Body of a robot tool coupling's tool half; it guides two locking slides and carries air. Datum: tool face z = 0, flange axis.

- Tool: ISO 9409-1-50-4-M6.
- Robot half: seats at z 19; cup 70 mm wide, 5.2 deep; two lugs reach in to radius 31.2, within 20.5° of the X axis at ±X, z 19.2 to 21.4.
- Slides along X: 19.5 wide, z 10.6 to 24; inner ends at x ±16.5, pushed in 3.7 to their stop; wings 24.5 across, z 12.5 to 16.5; 1,017 N upward each at x ±31.6.
- Springs, 4 mm: y ±6.5, z 20.2, ending at x ±12.
- Pins, 8.03 mm feet, 9.6 mm heads with flats 8.8 apart across Y, below z 1.2, x ±21: 1,429 N sideways at z 27.
- Blocking pins, 7.88 × 5.48: (±31, ∓3), from z 0.8; M2.5 screws at z 2.6.
- Nipples: 8.05 mm at (±6.25, −22.25), 6.05 mm at (±7, 23); 6 bar, M5 ports at +Y. Plugged outlets in the tool face, with O-rings of 1 mm cord: G1/8 at (±10, −26), M5 at (±10.3, 23).
- Modules at +Y: 7 wide, 12 deep, 45 apart; 4 mm shoulder screws from below at y 39.7.
- Parking fork: 5.2 thick, 64 waist, above z 5.
- Low mass; 1,000 yearly.

Low mass and many precise seats point to aluminium 7075-T6, milled from stock and hard anodised so that the greased slides wear it less. Fits and threads are masked.

Each channel is 19.6 mm wide, which leaves 0.05 mm at each flank. The T-slot's roof is at z = 16.5, 2.5 mm under the mating face. Half of 1,017 N on each wing, 1.3 mm from the slot's wall, bends the roof at about 100 MPa beside the rim.

The boss is 69.6 mm across and barrel-shaped: undercut 14° below and tapered 30° above, so it can tilt in the cup without jamming.

The station groove is 5.5 mm high for the 5.2 mm fork, with 11° lead-ins at both ends.

Air passages are drilled from the side block. The two long ones climb by 2°, which keeps 1.6 mm of wall over the 3.5 mm deep centring recess. A level drilling would leave 0.7 mm.

The part in build123d (millimetres):

```python
"""Loose body. Origin on the tool face, side block toward +Y."""

from math import cos, hypot, radians, sin, sqrt, tan
from build123d import *

BODY_R = 37.5
BLOCK_W = 56.5
BLOCK_Y = 43.5  # axis to the side block's face
BLEND_R = 5
CORNER_R = 0.8
EDGE = 0.4  # chamfer on outer edges
LEAD = 0.3  # chamfer on the mouths of holes
DRILL_POINT = 140
JIG_POINT = 118
LOOSE_H = 19
BOLT_R = 25
BOLT_ANGLE = 45
PILOT_D = 31.5
PILOT_DEPTH = 3.5
DOWEL_D, DOWEL_DEPTH = 6, 6.6  # H7 for 6 mm
TOOL_HEAD_D, TOOL_THREAD_L = 9, 10  # the thread
M2_5 = (2.5, 0.45, 2.05)
M5 = (5, 0.8, 4.2)
M6 = (6, 1, 5)
G1_8 = (9.728, 0.907, 8.8)  # ISO 228
BOSS_H = 5
BOSS_TOP = LOOSE_H + BOSS_H
BOSS_R = 34.8
BOSS_UNDERCUT_H, BOSS_UNDERCUT = 2, 14  # height, degrees
BOSS_TAPER_H, BOSS_TAPER = 2.4, 30
BOSS_END_X, BOSS_END_R = 28.8, 8  # cut back to clear the lugs
RECESS = (22.4, 30, 3.5)  # width, length, corner radius
RECESS_DEPTH = 1.5
INSIDE_R = 2.1  # upright corners of small pockets
SLIDE_W = 19.5
GUIDE_PLAY, FLOOR_PLAY = 0.05, 0.1  # at each flank, and underneath
CHANNEL_W = SLIDE_W + 2 * GUIDE_PLAY
CHANNEL_X, CHANNEL_Z, CHANNEL_MOUTH_R = 12.8, 10.5, 1.2
WING_Y, WING_Z, ROOF_Z = 12.25, 12.5, 16.5
WING_GAP = 0.2
T_SLOT_X, T_SLOT_R = 20, 6  # inner end of the T-slot's straight flanks, and the corner radius beyond it
T_SLOT_Z = WING_Z - FLOOR_PLAY - WING_GAP
ROOF_EDGE, ROOF_EDGE_X = 0.3, 18  # chamfer that leads the wing in and clears its root
ARROW_R, ARROW_DEPTH = 2.5, 0.2  # engraved index arrows
BODY_ARROW_Z = 14.5
SPRING_Y, SPRING_Z = 6.5, 20.2
SPRING_BORE_D = 4.2
SPRING_SEAT_X = 12
SPRING_FUNNEL_D, SPRING_FUNNEL_X = 6, 13.5  # a 90 degree spot that leads the spring into its seat
PIN_X = 21
FOOT_D = 8
PIN_HEAD_Z = 1.2
HEAD_SEAT = (26.1, 8.9, 3.1)  # end, width, corner radius
PILOT_RELIEF, PILOT_RELIEF_D = 0.2, 20  # in the recess's wall, where the pins' press swells it
GROOVE_Z, GROOVE_X = 5, 32
GROOVE_FLAT_Y, GROOVE_END_Y, GROOVE_LEAD = 8, 24.5, 11
BLOCKER_X, BLOCKER_Y, BLOCKER_Z = 31, -3, 0.8  # behind the mode screw's hole
BLOCKER_SEAT = (8, 5.6)
MODE_Z = 2.6
LARGE_AIR = dict(x=6.25, y=-22.25, bore=6, tip=7.8, ring=7.8)
SMALL_AIR = dict(x=7, y=23, bore=4, tip=5.8, ring=5.8)
NIPPLE_WALL = 1
NIPPLE_SEAT = 4.8
PORT_X = 4.75
PORT_THREAD_L = 6.4
PORT_DRILL_L = 8
PIPE_THREAD_L = 7
LOOSE_UPPER_Z, LOOSE_LOWER_Z = 14.5, 6.3  # M5 ports in the loose block, for barbs or round fittings of up to 8 across
LOOSE_WELL_Z = 11.5  # floor of the bores under the nipples
RISE, RISE_L = 2, 58.5  # the long passages climb by 2 degrees: their wall over the recess is 1.6, and 2.6 at the far end
SLANT_D, SLANT_Z = 4, 21.5  # joins a long passage to its nipple
LARGE_OUTLET = dict(x=10, y=-26, ring=10)  # G1/8 in the tool face
SMALL_OUTLET = dict(x=10.3, y=23, ring=6)  # M5 in the tool face
OUTLET_DRILL_L = 16
FACE_CORD, FACE_RECESS, FACE_RING_PLAY = 1, 0.7, 0.5  # grease keeps the rings there until the tool is bolted on
MODULE_X, MODULE_W, MODULE_L, MODULE_H = 22.5, 7, 12.3, 12
MODULE_WEB, MODULE_NOTCH_W = 3.3, 7.5
MODULE_SCREW_IN = 3.8  # from the block's face
SHOULDER_HOLE = 4.2
UP = (Align.CENTER, Align.CENTER, Align.MIN)
BOTH = (1, -1)


def slope(angle):
    return tan(radians(angle))


def polar(r, angle):
    return r * cos(radians(angle)), r * sin(radians(angle))


def facing(at, out):
    """The place of a hole or screw whose mouth lies at a point and looks along out."""
    return Plane(origin=at, z_dir=out).location


def pair(feature, z, flip=1):
    return [(side * feature["x"], flip * feature["y"], z) for side in BOTH]


def corners(sketch, *points):
    """The sketch's vertices nearest to these points."""
    return [min(sketch.vertices(), key=lambda v: hypot(v.X - x, v.Y - y)) for x, y in points]


def turned(profile):
    """A solid of revolution about Z through (radius, z) points."""
    with BuildPart(mode=Mode.PRIVATE) as solid:
        with BuildSketch(Plane.XZ):
            with BuildLine():
                Polyline(*profile, close=True)
            make_face()
        revolve(axis=Axis.Z)
    return solid.part


def hole(*steps, lead=0.0, point=180, above=0.0):
    """Cuts a stepped hole down from each current location; steps are (diameter, depth from the mouth)."""
    mouth = steps[0][0] / 2 + lead
    profile = [(0, above), (mouth, above)] + [(mouth, 0)] * bool(lead and above)
    for k, (d, depth) in enumerate(steps):
        if k or lead:
            profile.append((d / 2, -steps[k - 1][1] if k else -lead))
        profile.append((d / 2, -depth))
    profile.append((0, -depth - round(d / 2 / slope(point / 2), 6)))
    add(turned(profile), mode=Mode.SUBTRACT)


def arrow():
    """A V-groove round a triangle that points along +X, sunk below z = 0."""
    land, rise = 0.02, 0.1
    with BuildPart(mode=Mode.PRIVATE) as groove:
        for side, mode in ((1, Mode.ADD), (-1, Mode.SUBTRACT)):
            for z in (-ARROW_DEPTH, rise):
                with BuildSketch(Plane.XY.offset(z)):
                    RegularPolygon(ARROW_R, 3)
                    offset(amount=side * (land + ARROW_DEPTH + z))
            loft(ruled=True, mode=mode)
    return groove.part


def outline_plan(side):
    """Round body with its side block toward +Y (1) or -Y (-1)."""
    with BuildSketch() as plan:
        Circle(BODY_R)
        with Locations((0, side * BLOCK_Y / 2)):
            Rectangle(BLOCK_W, BLOCK_Y)
        meet = sqrt(BODY_R**2 - (BLOCK_W / 2) ** 2)
        fillet(corners(plan, *[(s * BLOCK_W / 2, side * meet) for s in BOTH]), BLEND_R)
        fillet(corners(plan, *[(s * BLOCK_W / 2, side * BLOCK_Y) for s in BOTH]), CORNER_R)
    return plan.sketch


def open_slot_plan(side, width, length):
    """Two round-ended slots that open into the block's face, one at each module."""
    with BuildSketch() as plan:
        with Locations(*[(s * MODULE_X, side * BLOCK_Y) for s in BOTH]):
            SlotOverall(2 * length, width, rotation=90)
    return plan.sketch


def channel_plan():
    """Both channels, with rounded mouths, and the air round the body."""
    with BuildSketch() as land:
        Circle(BODY_R)
        with PolarLocations(CHANNEL_X + BODY_R / 2, 2):
            RectangleRounded(BODY_R, CHANNEL_W, INSIDE_R, mode=Mode.SUBTRACT)
        fillet(corners(land, *[(s * BODY_R, t * CHANNEL_W / 2) for s in BOTH for t in BOTH]), CHANNEL_MOUTH_R)
    with BuildSketch() as plan:
        Rectangle(2 * BLOCK_Y, CHANNEL_W + 4 * CHANNEL_MOUTH_R)
        add(land.sketch, mode=Mode.SUBTRACT)
    return plan.sketch


def boss_plan():
    """What is left of the boss beside and between the channels."""
    with BuildSketch() as plan:
        Rectangle(2 * (BOSS_END_X - BOSS_END_R), 2 * BOSS_END_R + CHANNEL_W)
        with Locations(*[(0, s * (CHANNEL_W + BODY_R) / 2) for s in BOTH]):
            RectangleRounded(2 * BOSS_END_X, BODY_R, BOSS_END_R)
    return plan.sketch


def recess_plan():
    with BuildSketch() as plan:
        RectangleRounded(*RECESS)
    return plan.sketch


def t_slot_plan():
    with BuildSketch() as plan:
        with Locations((T_SLOT_X - T_SLOT_R + BODY_R / 2, 0)):
            RectangleRounded(BODY_R, 2 * (WING_Y + WING_GAP), T_SLOT_R)
    return plan.sketch


def groove_floor():
    """The floor of the station groove at +X: a flat between two lead-ins."""
    end_x = GROOVE_X - (GROOVE_END_Y - GROOVE_FLAT_Y) * slope(GROOVE_LEAD)
    return [(end_x, -GROOVE_END_Y), (GROOVE_X, -GROOVE_FLAT_Y), (GROOVE_X, GROOVE_FLAT_Y), (end_x, GROOVE_END_Y)]


def rising_passage(side):
    """Start, direction, diameter and length of the drilling from a lower port of the loose block, and of the slant that meets it from the large nipple's seat."""
    run, rise = polar(1, RISE)
    mouth, way = Vector(side * PORT_X, BLOCK_Y, LOOSE_LOWER_Z - PORT_THREAD_L / 2 * slope(RISE)), Vector(0, -run, rise)
    seat = Vector(side * LARGE_AIR["x"], LARGE_AIR["y"], SLANT_Z)
    slant = mouth + way * RISE_L - seat
    return [(mouth, way, M5[2], RISE_L), (seat, slant.normalized(), SLANT_D, round(slant.length, 1))]


def head_seat_plan():
    """For the head of the pin at +X; it opens into the centring recess."""
    end, width, corner = HEAD_SEAT
    with BuildSketch() as plan:
        RectangleRounded(end, width, corner, align=(Align.MIN, Align.CENTER))
    return plan.sketch


def pilot_reliefs():
    return [(s * (PILOT_D / 2 + PILOT_RELIEF - PILOT_RELIEF_D / 2), 0) for s in BOTH]


def blocker_plan(play=0.0):
    """The blocking pin's seat about its own middle, or with play the pin."""
    with BuildSketch() as plan:
        SlotOverall(*[size - 2 * play for size in BLOCKER_SEAT], rotation=90)
    return plan.sketch


def nipple_seat_d(air):
    return air["bore"] + 2 * NIPPLE_WALL


def face_recess_d(outlet):
    return outlet["ring"] + 2 * FACE_CORD + FACE_RING_PLAY


def module_seats(side, top):
    """Cuts the two seats, the notches for their screws' heads, and the holes between."""
    floor = top - MODULE_H
    extrude(Pos(0, 0, floor) * open_slot_plan(side, MODULE_W, MODULE_L), amount=MODULE_H, mode=Mode.SUBTRACT)
    extrude(open_slot_plan(side, MODULE_NOTCH_W, MODULE_SCREW_IN + MODULE_NOTCH_W / 2), amount=floor - MODULE_WEB, mode=Mode.SUBTRACT)
    with Locations(*[(s * MODULE_X, side * (BLOCK_Y - MODULE_SCREW_IN), floor) for s in BOTH]):
        hole((SHOULDER_HOLE, MODULE_WEB))


boss_profile = [
    (0, LOOSE_H), (BOSS_R - BOSS_UNDERCUT_H * slope(BOSS_UNDERCUT), LOOSE_H), (BOSS_R, LOOSE_H + BOSS_UNDERCUT_H),
    (BOSS_R, BOSS_TOP - BOSS_TAPER_H), (BOSS_R - BOSS_TAPER_H * slope(BOSS_TAPER), BOSS_TOP), (0, BOSS_TOP)]
with BuildPart() as boss:
    add(turned(boss_profile))
    extrude(boss_plan(), amount=BOSS_TOP, mode=Mode.INTERSECT)
with BuildPart() as body:
    extrude(outline_plan(1), amount=LOOSE_H)
    chamfer(body.edges().group_by(Axis.Z)[0] + body.edges().group_by(Axis.Z)[-1], EDGE)
    add(boss.part)
    extrude(Pos(0, 0, BOSS_TOP) * recess_plan(), amount=-RECESS_DEPTH, mode=Mode.SUBTRACT)

    # Guides of the slides, and the grooves for the storage station
    extrude(Pos(0, 0, CHANNEL_Z) * channel_plan(), amount=BOSS_TOP, mode=Mode.SUBTRACT)
    with BuildSketch(Plane.XY.offset(T_SLOT_Z)):
        with PolarLocations(0, 2):
            add(t_slot_plan())
    extrude(amount=ROOF_Z - T_SLOT_Z, mode=Mode.SUBTRACT)
    with BuildSketch(Plane.YZ.offset(ROOF_EDGE_X), Plane.YZ.offset(-ROOF_EDGE_X - BODY_R)):
        with Locations((0, ROOF_Z - ROOF_EDGE)):
            Trapezoid(CHANNEL_W + 4 * ROOF_EDGE, 3 * ROOF_EDGE, 45, align=(Align.CENTER, Align.MIN))
    extrude(amount=BODY_R, mode=Mode.SUBTRACT)
    with BuildSketch(Plane.XY.offset(GROOVE_Z)):
        with PolarLocations(0, 2):
            Polygon(*groove_floor()[::-1], (BLOCK_Y, -GROOVE_END_Y), (BLOCK_Y, GROOVE_END_Y), align=None)
    extrude(amount=CHANNEL_Z - GROOVE_Z, mode=Mode.SUBTRACT)
    for s in BOTH:
        with Locations(*[facing((s * SPRING_FUNNEL_X, t * SPRING_Y, SPRING_Z), (s, 0, 0)) for t in BOTH]):
            hole((SPRING_FUNNEL_D, 0), point=90, above=INSIDE_R)
            hole((SPRING_BORE_D, SPRING_FUNNEL_X - SPRING_SEAT_X))

        # Seats of the centring pin, the blocking pin and the mode screw
        extrude(Rot(0, 0, 90 - s * 90) * head_seat_plan(), amount=PIN_HEAD_Z, mode=Mode.SUBTRACT)
        with Locations(facing((s * PIN_X, 0, PIN_HEAD_Z), (0, 0, -1))):
            hole((FOOT_D, CHANNEL_Z - PIN_HEAD_Z), lead=LEAD)
        seat = Pos(s * BLOCKER_X, s * BLOCKER_Y, CHANNEL_Z - LEAD) * blocker_plan()
        extrude(seat, amount=BLOCKER_Z + LEAD - CHANNEL_Z, mode=Mode.SUBTRACT)
        extrude(seat, amount=LEAD, taper=-45, mode=Mode.SUBTRACT)
        with Locations(facing((s * BODY_R, s * BLOCKER_Y, MODE_Z), (s, 0, 0))):
            hole((M2_5[0], BODY_R - BLOCKER_X))

    # Tool flange
    with Locations(*pilot_reliefs()):
        Cylinder(PILOT_RELIEF_D / 2, PILOT_DEPTH, align=UP, mode=Mode.SUBTRACT)
    with Locations(facing((0, 0, 0), (0, 0, -1))):
        hole((PILOT_D, PILOT_DEPTH), lead=EDGE)
        with PolarLocations(BOLT_R, 4, BOLT_ANGLE):
            hole((M6[0], TOOL_THREAD_L), lead=LEAD)
    with Locations((0, 0, BOSS_TOP)), PolarLocations(BOLT_R, 4, BOLT_ANGLE):
        hole((TOOL_HEAD_D, BOSS_TOP - TOOL_THREAD_L))
    with Locations(facing((0, -BOLT_R, 0), (0, 0, -1))):
        hole((DOWEL_D, DOWEL_DEPTH), lead=LEAD)

    # Air: seats of the nipples, M5 ports in the block, M5 and G1/8 outlets in the tool face
    for air in (LARGE_AIR, SMALL_AIR):
        with Locations(*pair(air, BOSS_TOP)):
            hole((nipple_seat_d(air), NIPPLE_SEAT), (air["bore"], BOSS_TOP - LOOSE_WELL_Z), lead=LEAD)
    for z, depth in ((LOOSE_UPPER_Z, BLOCK_Y - SMALL_AIR["y"]), (LOOSE_LOWER_Z, PORT_DRILL_L)):
        with Locations(*[facing((s * PORT_X, BLOCK_Y, z), (0, 1, 0)) for s in BOTH]):
            hole((M5[0], PORT_THREAD_L), (M5[2], depth), point=JIG_POINT)
    for start, way, d, length in rising_passage(1) + rising_passage(-1):
        with Locations(facing(start, -way)):
            hole((d, length), point=JIG_POINT)
    for outlet, thread, length in ((LARGE_OUTLET, G1_8, PIPE_THREAD_L), (SMALL_OUTLET, M5, PORT_THREAD_L)):
        with Locations(*[facing(at, (0, 0, -1)) for at in pair(outlet, 0)]):
            hole((face_recess_d(outlet), FACE_RECESS), (thread[0], FACE_RECESS + length), (thread[2], OUTLET_DRILL_L), point=DRILL_POINT)

    module_seats(1, LOOSE_H)
    with Locations(Plane(origin=(0, -BODY_R, BODY_ARROW_Z), x_dir=(0, 0, 1), z_dir=(0, -1, 0))):
        add(arrow(), mode=Mode.SUBTRACT)

result = body.part
```
